Behind each burner knob of a gas griddle sits a dial that shows the cook the settings and hides the valve's fixing.

Datum: the panel's face on the valve stem's axis; z toward the cook (mm).

- Panel: flat for 44 mm round the axis, with a 12 hole for the stem and 4.5 holes 14 above and below.
- Two M4 screws pass through dial and panel into the valve. Heads: 8 across, 3.1 high.
- Knob: 58 across at its widest. Its back edge is at z = 5.5, and at z = 3 when pushed. It is hollow over the screws.
- Settings, anticlockwise from the top: off 0°, spark 60°, high 90°, falling to low at 180°.
- The marks must be readable from above and survive scrubbing.
- Warm, greasy, outdoors. 300,000 a year.

The dial is a dish, injection moulded in PA6-GF30, which stays stiff when warm and stands grease.

Its 2 mm floor takes the screw heads and leaves 1 mm under the pushed knob. Round this rises a rim 8 mm high that hides the gap behind the knob. The well is 59 across at the floor, so the knob's widest point has 0.5 mm a side, and it opens slightly upward for draft.

The rim slopes at 45° out to 75 mm. With off at the top, low would lie at the bottom: seen from 45° above, the knob, whose face is at z = 30.5, would hide the last four of the seven heat marks, low among them. So all marks are turned 90° clockwise, which puts off at the right, high at the top and low at the left, and all of them show from above. The knob's designer is asked to turn its arrow 90° clockwise on the stem to match; the dial mustn't be fitted without this, as an arrow that points up at off would show high. One line of the brief isn't met: it counts the settings from the top. That clashes with marks readable from above, as the knob hides any mark at the dial's bottom, so the lead engineer is asked to let the settings count from the right. All marks are sunk 0.7 mm along z into the rim, which is 0.5 mm square to the slope: nothing printed can wear off. Off is a wide mark and spark a narrow one. Seven marks from 90° to 180° narrow from 3 to 1.2 mm, which shows the falling heat without words.

A solid rim would sink and warp, so a groove 4 mm deep cores it from behind. All features draw along z, so a plain two-plate mould will do.

The part in CadQuery (millimetres):

```python
"""Knob bezel."""

import cadquery as cq

M4_HOLE = 4.5
KNOB_D = 56
BEZEL_D, BEZEL_H, BEZEL_FLOOR = 75, 8, 2
SPARK, HIGH, LOW = 60, 90, 180  # the knob's turn from off
VALVE_SCREW = 14


def turned(*points):
    """Body of revolution about z from its (radius, z) corners."""
    return cq.Workplane("XZ").polyline(points).close().revolve(360, (0, 0, 0), (0, 1, 0))


r, well = BEZEL_D / 2, KNOB_D / 2 + 1.5
slope = [(well + 2, BEZEL_H), (r - 0.1, 2)]

ticks = cq.Workplane("XY")  # off at the right, spark, and a row that narrows from high at the top to low at the left
for turn, width in [(0, 3), (SPARK, 1.2), *((HIGH + i * (LOW - HIGH) / 6, 3 - 0.3 * i) for i in range(7))]:
    tick = cq.Workplane("XY").center(r - 3, 0).rect(4, width).extrude(BEZEL_H)
    ticks = ticks.union(tick.rotate((0, 0, 0), (0, 0, 1), turn))
ticks = ticks.cut(turned((0, 0), (r, 0), *((x, z - 0.7) for x, z in slope[::-1]), (0, BEZEL_H)))

bezel = (
    turned((0, 0), (well + 1.7, 0), (well + 2.2, 4), (r - 2.4, 1), (r - 2.3, 0), (r, 0), *slope[::-1], (well + 0.3, BEZEL_H),
           (well, BEZEL_FLOOR), (0, BEZEL_FLOOR))
    .cut(ticks)
    .copyWorkplane(cq.Workplane("XY"))
    .circle(16 / 2)
    .cutThruAll()
    .copyWorkplane(cq.Workplane("XY"))
    .pushPoints([(0, -VALVE_SCREW), (0, VALVE_SCREW)])
    .circle(M4_HOLE / 2)
    .cutThruAll()
)

result = bezel
```
